- Carries customers' grippers under a palletizing robot's wrist and turns with them.
- Datum: tool face, looking down, heights upward.
- Tool side: 250 mm across, register bore 100 mm, twelve M12 on a 200 mm circle (0°, 30° and so on) at least 18 mm deep, and a 10 mm dowel hole 10 mm deep at 80 mm, 0°.
- Drive side: the reducer's output, 180 mm across, has its face at height 30 mm. It has twelve M10 threads, 20 mm deep, on a 156 mm circle at ±10° and ±30° about 60°, 180° and 300°.
- The reducer's fixed case surrounds the output from height 38 mm.
- A cable tube's collar, 96 mm across, hangs 6 mm below the output's face.
- Load: 300 kg hanging; peak torque 2.2 kN m.
- Splashes and dust; grippers are changed often. 300 a year.

Both hole patterns are given, so the work lies in fitting them into 30 mm of height. C45 is chosen for its threads, which see many gripper changes; aluminium ones would wear. The disc is turned from bar, drilled in a jig and blackened, since paint would spoil the faces.

A rim 4 mm high round the top centres the flange on the 180 mm output and stays 4 mm clear of the fixed case. The 100 mm bore runs right through: it is the tool's register below and makes room for the tube's collar above.

The M10 screws enter from the tool side, with heads sunk 11 mm so that the face stays flat. Each passes on 2.2 / 0.078 / 12 = 2.4 kN by friction. The gap in their pattern at 0° leaves solid steel for the dowel hole.

The model, in build123d:

```python
"""Tool flange."""

import math
from collections import namedtuple
from build123d import *

FRONT = (1, 0, 0)
BACK = (-1, 0, 0)
LEFT = (0, 1, 0)
UP = (0, 0, 1)
DOWN = (0, 0, -1)
G_EIGHTH, G_QUARTER = 9.728, 13.157  # pipe threads G1/8 and G1/4
PITCH = {3: 0.5, 4: 0.7, 5: 0.8, 6: 1, 8: 1.25, 10: 1.5, 12: 1.75, 16: 2, 20: 2.5, G_EIGHTH: 0.907, G_QUARTER: 1.337}
LEAD_IN = 0.8  # chamfer at the mouth of each seat
STEP_LEAD_IN = (1, 1.73)  # across and along the 30 degree chamfer that leads a seal or O-ring into a deeper step
LIP = 3  # the shoulder that a seal is pressed against
TOOLING_HOLE = 8.1  # three of these, right through, hold the disc down in the drilling jig
Holes = namedtuple("Holes", "places d depth kind", defaults=["drill"])  # kind: drill, tap, ream or flat


def polar(radius, angle):
    return radius * math.cos(math.radians(angle)), radius * math.sin(math.radians(angle))


def on(way, x=0, y=0, z=0):
    """A place on a face that looks that way: its z points out of the metal."""
    return Plane((x, y, z), x_dir=LEFT if way in (FRONT, BACK) else FRONT, z_dir=way).location


def ring(place, radius, angles, z=0):
    return [place * Pos(*polar(radius, a), z) for a in angles]


def spaced(count, first=0):
    return [first + 360 * k / count for k in range(count)]


def chamfered(profile):
    """The corners (r, z) of a turned profile; a third figure is a chamfer."""
    points = []
    for k, (r, z, *size) in enumerate(profile):
        for other in (profile[k - 1], profile[(k + 1) % len(profile)]) if size else ():
            share = size[0] / math.dist((r, z), other[:2])
            points.append((r + (other[0] - r) * share, z + (other[1] - z) * share))
        if not size:
            points.append((r, z))
    return points


def half_section(profile):
    return Face(Wire.make_polygon([(r, 0, z) for r, z in chamfered(profile)]))


def drilled_depth(holes):
    """How deep the drill's full diameter goes."""
    return holes.depth + {"tap": 3 * PITCH.get(holes.d, 0), "ream": 0.5}.get(holes.kind, 0)


def drill_size(holes):
    return round(holes.d - {"tap": PITCH.get(holes.d, 0) - 0.01, "ream": 0.2 if holes.d <= 13 else 0.5}.get(holes.kind, 0), 1)


def drilled(holes):
    """The metal that a pattern of holes takes away."""
    core, deep = drill_size(holes) / 2, drilled_depth(holes)
    point = 0 if holes.kind == "flat" else core / math.tan(math.radians(59))
    profile = [(0, 0), (holes.d / 2, 0), (holes.d / 2, -holes.depth), (core, -holes.depth), (core, -deep), (0, -deep - point)]
    tool = Solid.revolve(half_section(list(dict.fromkeys(profile))), 360, Axis.Z)
    return [tool.moved(place) for place in holes.places]


def inner_mouths(seat):
    """The (diameter, depth) at which each deeper step of a seat begins, but for a mere lip."""
    return [(d, top) for (_, top), (d, depth) in zip(seat.steps, seat.steps[1:]) if depth - top > 3 * LIP]


def bored(seat):
    """The metal that a stepped bore with its lead-ins takes away."""
    mouth = seat.steps[0][0] / 2 + LEAD_IN
    profile, top = [(0, 1), (mouth + 1, 1)], LEAD_IN
    for d, depth in seat.steps:
        start = [(d / 2 + STEP_LEAD_IN[0], -top), (d / 2, -top - STEP_LEAD_IN[1])] if (d, top) in inner_mouths(seat) else [(d / 2, -top)]
        profile, top = profile + [*start, (d / 2, -depth)], depth
    return Solid.revolve(half_section(profile + [(0, -top)]), 360, Axis.Z).moved(seat.place)


def drill(*patterns, seats=()):
    """Cuts patterns of holes, and seats, into the piece that is being built."""
    tools = [tool for holes in patterns for tool in drilled(holes)] + [bored(seat) for seat in seats if seat.steps]
    if tools:
        add(tools, mode=Mode.SUBTRACT)


def turned(profile, *patterns):
    with BuildPart() as piece:
        revolve(half_section(profile), Axis.Z)
        drill(*patterns)
    return piece.part


FLANGE_BELOW = 300
T_FACE = -270
T_CARRIER = 90
T_CARRIER_CIRCLE, T_CARRIER_ANGLES = 78, [group + a for group in spaced(3, 60) for a in (-30, -10, 10, 30)]
TOOL_CIRCLE, TOOL_FLANGE_THICK, TOOL_COUNTERBORE = 100, FLANGE_BELOW + T_FACE, 11
TOOL_FLANGE_SCREWS = [p * Rot(180, 0, 0) for p in ring(on(UP), T_CARRIER_CIRCLE, T_CARRIER_ANGLES)]
TOOL_DOWEL = on(DOWN, 80)
TOOL_FLANGE = ([(50, 0, 0.8), (125, 0, 1), (125, TOOL_FLANGE_THICK + 4, 1), (T_CARRIER, TOOL_FLANGE_THICK + 4, 0.8), (T_CARRIER, TOOL_FLANGE_THICK), (50, TOOL_FLANGE_THICK)],
               Holes(ring(on(DOWN), TOOL_CIRCLE, spaced(12)), 12, 18, "tap"), Holes(TOOL_FLANGE_SCREWS, 11, TOOL_FLANGE_THICK + 1),
               Holes([TOOL_DOWEL], 10, 10, "ream"), Holes(ring(on(DOWN), 60, spaced(3)), TOOLING_HOLE, TOOL_FLANGE_THICK + 1), Holes(TOOL_FLANGE_SCREWS, 20, TOOL_COUNTERBORE, "flat"))

result = turned(*TOOL_FLANGE)
```
